Four encoder lines (5 V, ground and a serial pair) enter a servo motor through a bought pin header. Design the part that carries the header in the receptacle's metal shell. Heights are from the seat below the shell; x and y from the part's centre.

- Header: body 1.6 × 4.2 mm, 2 mm high, pins along y at 1 mm pitch, tips at 6.6 mm. It is pushed in from below; its barbs spring out by 0.3 mm a side in x once they pass 2 mm, and a foot of 2.3 × 4.2 mm, 0.7 mm high, stops it against the part's underside
- Plug: slides over a tower of 5.2 × 5.8 mm, up to 7 mm high, and down to 2 mm. On the +x side it has a key way, with play, for a rib 2.6 mm wide that stands out 0.9 mm, up to 6.5 mm high
- Shell: window 8.6 × 8.6 mm, with a recess below it of 11.4 × 8.8 mm, 1.1 mm deep and narrowed at one corner: it is closed where x is over 4.4 mm and y over 0.9 mm
- Pins must be guarded against bending
- 100,000 a year

The pins are only 0.35 mm thick, so the part surrounds them: its tower rises to 7 mm, 0.4 mm above their tips. It is injection moulded in PBT-GF30 V0, which stays stiff in walls of about 0.7 to 0.8 mm at the tower's ends.

The base is 8.4 mm square and 2 mm high, with 0.1 mm a side in the shell's window. A 1 mm rim, 11 mm long, catches in the recess, and its cut corner lets it enter one way only.

A slot of 1.6 × 4.2 mm runs through the base and takes the header. Above 2 mm it widens to 2.3 mm; the two ledges of 0.35 mm are what the barbs snap over, and the header's foot keeps it from being drawn up with the plug, so no adhesive is needed.

A rib 2.6 mm wide stands 0.9 mm out of the tower's +x side, up to 6.5 mm, and keys the plug. Above the base, the tower's faces have 0.7° of draft inside and out.

The part in FreeCAD (millimetres):

```python
"""Signal insert."""

import math

import FreeCAD as App
import Part
from FreeCAD import Vector

MOULD_DRAFT = 0.7
LEAD_IN, SMALL_R = 0.3, 0.8
SIGNAL = (8.4, 8.4)
TOWER = (5.2, 5.8)
TOWER_H = 7
TOWER_SLOT = (1.6, 4.2)
TOWER_KEY, TOWER_KEY_H = (1.8, 2.6), 6.5
INSERT_RIM, INSERT_RIM_T, SIGNAL_BASE_H, RIM_KEY = 11, 1, 2, 3.5
LANCE = 0.35


def rounded_rectangle(length, width, radius, z=0, x=0):
    """A wire with rounded corners, centred on (x, 0) at height z."""
    x0, x1 = x - length / 2, x + length / 2
    y0, y1 = -width / 2, width / 2
    r = radius
    up = Vector(0, 0, 1)
    return Part.Wire([
        Part.makeLine(Vector(x0 + r, y0, z), Vector(x1 - r, y0, z)),
        Part.makeCircle(r, Vector(x1 - r, y0 + r, z), up, 270, 360),
        Part.makeLine(Vector(x1, y0 + r, z), Vector(x1, y1 - r, z)),
        Part.makeCircle(r, Vector(x1 - r, y1 - r, z), up, 0, 90),
        Part.makeLine(Vector(x1 - r, y1, z), Vector(x0 + r, y1, z)),
        Part.makeCircle(r, Vector(x0 + r, y1 - r, z), up, 90, 180),
        Part.makeLine(Vector(x0, y1 - r, z), Vector(x0, y0 + r, z)),
        Part.makeCircle(r, Vector(x0 + r, y0 + r, z), up, 180, 270),
    ])


def drafted_block(size, radius, z, height, taper, x=0):
    """A rounded block that narrows upwards by the taper angle, or widens if it is negative."""
    inset = height * math.tan(math.radians(taper))
    bottom = rounded_rectangle(size[0], size[1], radius, z, x)
    top = rounded_rectangle(size[0] - 2 * inset, size[1] - 2 * inset, radius - inset, z + height, x)
    return Part.makeLoft([bottom, top], True, True)


def insert_rim(size, grow=0):
    """The rim of an insert of that size, cut back at one corner so that it enters the shell one way only."""
    rim = Part.Face(rounded_rectangle(INSERT_RIM + 2 * grow, size[1] + 2 * grow, SMALL_R))
    corner = Vector(size[0] / 2 + grow, size[1] / 2 - RIM_KEY + grow, 0)
    return rim.cut(Part.makePlane(INSERT_RIM, INSERT_RIM, corner)).Faces[0]


rim = insert_rim(SIGNAL).extrude(Vector(0, 0, INSERT_RIM_T))
base = Part.Face(rounded_rectangle(*SIGNAL, SMALL_R, INSERT_RIM_T)).extrude(
    Vector(0, 0, SIGNAL_BASE_H - INSERT_RIM_T))

# Tower, with a rib on one side that keys the plug
tower = drafted_block(TOWER, SMALL_R, SIGNAL_BASE_H, TOWER_H - SIGNAL_BASE_H, MOULD_DRAFT)
key = drafted_block(TOWER_KEY, 2 * LEAD_IN, SIGNAL_BASE_H, TOWER_KEY_H - SIGNAL_BASE_H,
                    MOULD_DRAFT, x=TOWER[0] / 2)
signal_insert = rim.fuse(base).fuse(tower).fuse(key).removeSplitter()

slot = Part.makeBox(TOWER_SLOT[0], TOWER_SLOT[1], SIGNAL_BASE_H,
                    Vector(-TOWER_SLOT[0] / 2, -TOWER_SLOT[1] / 2, 0))
cavity = drafted_block((TOWER_SLOT[0] + 2 * LANCE, TOWER_SLOT[1]), LEAD_IN,
                       SIGNAL_BASE_H, TOWER_H, -MOULD_DRAFT)
signal_insert = signal_insert.cut(slot).cut(cavity)

result = signal_insert.removeSplitter()
Part.show(result)
```
